A carriage plate runs under a ceiling bridge, and a plastic cover hangs below it. Between them is an open slot all round. This part closes it along one long side and round both corners; two per carriage, 240 a year.

The plate is 626 × 774 mm and 12 mm thick, with corners of 58 mm radius. Take its underside as zero height. Its long edge has M4 threads at the middle and 240 mm to each side, at +6 mm. The cover's rim ends at −27 mm, with its inner face 6 mm outside the plate's long edge. Bridge rails pass at +20 mm, and the cap on their rear end at +18 mm. Separate front and rear panels end 250 mm from the plate's long centre line.

A bundle of leads about 24 mm thick comes out 190 mm from the middle of the long side, at −18 mm. No load but handling. It should look like a dark shadow line.

It is a trim strip, so light sheet is enough: 1.5 mm 5052 aluminium, laser-cut, bent at two corners and painted dark.

The strip is 48 mm high. Its upper edge stays 1 mm below the plate's top, clear of the bridge rails by 9 mm and of their cap by 7 mm. Its lower edge hangs 37 mm below the plate, 10 mm behind the cover's rim, so no gap shows when the cover sits a little low.

The inside bend radius is the plate's own 58 mm, so the strip lies against the edge all the way round. The short legs end 0.5 mm from the front and rear panels.

Three 4.5 mm holes take the M4 screws. The leads pass a 30 mm hole, wide enough for a rubber grommet that keeps the thin edge off their jackets. The strip on the other side is the same piece turned round, where this hole has only its grommet.

The bundle reaches down to −30 mm and the cover's rim up to −27 mm, so a plain rim would press on the leads by 3 mm. The cover's designer is therefore asked for a notch in the rim where the leads come out, 30 mm wide and 5 mm deep. That clears them by 2 mm, and the strip still hangs 5 mm behind the notch.

CAD program (CadQuery, mm):

```python
"""Band. The dark apron round one side of the carriage plate.

z = 0 is its lower edge, 37 below the plate's underside; x and y run from the plate's middle. PLATE_Z and BAND_Z are heights over the floor.
"""

import cadquery as cq

CLEAR = {3: 3.4, 4: 4.5, 5: 5.5, 6: 6.6, 8: 9, 10: 11, 12: 13.5}  # ISO 273 medium
LEG_U = 72
LEG_T = 10
BRIDGE_X = 333
PLATE_Z, PLATE_T, PLATE_X, PLATE_Y, PLATE_R = 2462, 12, 313, (-497, 277), 58
PLATE_MID = sum(PLATE_Y) / 2
BAR_X = BRIDGE_X - LEG_U
BAND_Z, BAND_T, BAND_SCREWS, BAND_LEAD = (2425, 2473), 1.5, (-240, 0, 240), (80, 2444)


def apron(x, half, r):
    """A block from the band's ends out to x, with its two outer corners rounded."""
    start = BAR_X - LEG_T - 0.5
    return (
        cq.Workplane("XY", origin=(start, 0, 0))
        .box(x - start, 2 * half, BAND_Z[1] - BAND_Z[0], centered=(False, True, False))
        .faces(">X")
        .edges("|Z")
        .fillet(r)
    )


def holes(d, points):
    """Tools for holes through the band's long side, at points (y, z)."""
    return cq.Workplane("YZ", origin=(PLATE_X, 0, 0)).pushPoints(points).circle(d / 2).extrude(BAND_T)


half = (PLATE_Y[1] - PLATE_Y[0]) / 2

result = (
    apron(PLATE_X + BAND_T, half + BAND_T, PLATE_R + BAND_T)
    .cut(apron(PLATE_X, half, PLATE_R))
    .cut(holes(CLEAR[4], [(y, PLATE_Z + PLATE_T / 2 - BAND_Z[0]) for y in BAND_SCREWS]))
    .cut(holes(30, [(BAND_LEAD[0] - PLATE_MID, BAND_LEAD[1] - BAND_Z[0])]))
)
```
